This plate joins two piston rods to the front of a sliding table. Datum: centre line, at the table's lower edge; z up.

The table's end face spans y = -23 to 26 and is 13 mm high, with its top corners bevelled: 1.2 × 1.2 mm at y = -23, and 2.6 mm wide by 3.3 mm high at y = 26. It has M2.5 threads at y = ±11, z = 10 and 2 mm dowels at y = -20 and 23, z = 3.8. The rods lie at y = ±11, z = -9. Each is coupled by a 4.6 mm sleeve between 7 mm shoulders, whose length will suit your thickness. The coupling must float, because the table has its own guide.

The rods run in channels 8.5 mm wide with a round floor of 4 mm radius about the rod. Between them the deck is at z = -0.5, and a 12 mm rail rises to z = 5. At z = 7.2 the plate also holds a bumper seat with a 4.03 mm shank, y = 20.7, and a stop button with a 3.03 mm shank, y = -18.2. Each rod pushes 35 N; the bumper takes 300 N. Quantity: 1,500 a year.

The rods lie below the deck and the table above it, so the plate has two legs that reach down into the channels. It is milled from 6061-T6 flat bar, 6 mm thick, and anodised.

Each leg is 7.4 mm wide with a round end, which leaves 0.55 mm to each channel wall and 0.3 mm to the round floor. Its 5.2 mm hole gives the sleeve 0.3 mm of play all round, so the rods cannot steer the table. The ring round the hole is only 1.1 mm wide, but the rod pushes on its face. The leg bends most at its root, 9.8 mm above the rod: 35 × 9.8 / (7.4 × 6² / 6) = 8 MPa.

A notch clears the rail by 0.8 mm. The upper outline follows the table's flanks and bevels. The two screws are sunk, and the dowels, 3 mm from the flanks and lower edge, fix the plate's position. Bumper seat and button press into reamed holes that go right through.

The model, in FreeCAD:

```python
"""End plate. Origin in its front face."""

import math
import FreeCAD as App
import Part
from FreeCAD import Vector

SIDES = (-1, 1)

SEAT_Z = 14.5
BORE_Y = 11
BORE_Z = 7.5
RAIL_H = 7
TRACK_Z = 4.5
BLOCK_DOWN = 2.5
TABLE_H = 13.5
TABLE_Y = (-23, 26)
PAD_H = 0.5
SMALL_BEVEL, LARGE_BEVEL = (1.2, 1.2), (2.6, 3.3)
END_T, END_LOW, END_R = 6, 0.8, 1.6
LEG_W, LEG_HOLE, NOTCH_GAP = 7.4, dict(d=5.2), 0.8
END_SCREW_Y, END_SCREW_Z = 11, 10
END_SCREW_HOLE = dict(d=2.7, head=(4.8, 2.8), lead=0.1)
END_DOWEL_EDGE = 3
END_DOWELS = [(y - s * END_DOWEL_EDGE, END_LOW + END_DOWEL_EDGE) for s, y in zip(SIDES, TABLE_Y)]
END_DOWEL_HOLE = dict(d=2.02, lead=0.1)
STOP_Z, STOPPER_Y, BUMPER_Y = 23.7, -18.2, 20.7
STOPPER_HOLE, BUMPER_HOLE = dict(d=3), dict(d=4)
TRACK_LEVEL = SEAT_Z + TRACK_Z
TABLE_LEVEL = TRACK_LEVEL - BLOCK_DOWN


def drilling(y, z, d, head=(), lead=0.2):
    """Tools for a through hole from the front face. head: diameter and depth of a counterbore. lead: chamfer at the mouth."""
    place, way = Vector(0, y, z), Vector(1, 0, 0)
    tools = [Part.makeCylinder(d / 2, END_T + 1, place, way)]
    mouth = d / 2
    if head:
        mouth = head[0] / 2
        tools.append(Part.makeCylinder(mouth, head[1], place, way))
    tools.append(Part.makeCone(mouth + lead, mouth, lead, place, way))
    return tools


def table_shoulders(low):
    """The flanks and bevels that table and end plate share: the right one upward, then the left one downward."""
    left, right = TABLE_Y
    top = TABLE_H - PAD_H
    return ([(right, low), (right, top - LARGE_BEVEL[1]), (right - LARGE_BEVEL[0], top)],
            [(left + SMALL_BEVEL[0], top), (left, top - SMALL_BEVEL[1]), (left, low)])


def end_plate_outline():
    """The table's shoulders, with a leg in each rod channel and a notch over the rail."""
    right, left = table_shoulders(END_LOW)
    eye, notch = BORE_Z - TABLE_LEVEL, SEAT_Z + RAIL_H + NOTCH_GAP - TABLE_LEVEL
    outer, inner = BORE_Y + LEG_W / 2, BORE_Y - LEG_W / 2
    k = END_R * math.sqrt(0.5)

    def leg(s):
        """The edges of one leg, from the shoulder to the notch."""
        def p(y, z):
            return Vector(0, s * y, z)

        return [
            Part.Arc(p(outer + END_R, END_LOW),
                     p(outer + END_R - k, END_LOW - END_R + k),
                     p(outer, END_LOW - END_R)).toShape(),
            Part.LineSegment(p(outer, END_LOW - END_R), p(outer, eye)).toShape(),
            Part.Arc(p(outer, eye), p(BORE_Y, eye - LEG_W / 2), p(inner, eye)).toShape(),
            Part.LineSegment(p(inner, eye), p(inner, notch - END_R)).toShape(),
            Part.Arc(p(inner, notch - END_R),
                     p(inner - END_R + k, notch - END_R + k),
                     p(inner - END_R, notch)).toShape(),
        ]

    shoulders = [(outer + END_R, END_LOW)] + right + left + [(-outer - END_R, END_LOW)]
    edges = Part.makePolygon([Vector(0, y, z) for y, z in shoulders]).Edges
    edges += leg(-1)
    edges.append(Part.LineSegment(Vector(0, -inner + END_R, notch), Vector(0, inner - END_R, notch)).toShape())
    edges += leg(1)[::-1]
    return Part.Face(Part.Wire(edges))


plate = end_plate_outline().extrude(Vector(END_T, 0, 0))

holes = []
for y, z, size in ((BORE_Y, BORE_Z - TABLE_LEVEL, LEG_HOLE), (END_SCREW_Y, END_SCREW_Z, END_SCREW_HOLE)):
    for s in SIDES:
        holes += drilling(s * y, z, **size)
for y, z in END_DOWELS:
    holes += drilling(y, z, **END_DOWEL_HOLE)
for y, size in ((STOPPER_Y, STOPPER_HOLE), (BUMPER_Y, BUMPER_HOLE)):
    holes += drilling(y, STOP_Z - TABLE_LEVEL, **size)
for hole in holes:
    plate = plate.cut(hole)

result = plate.removeSplitter()
Part.show(result)
```
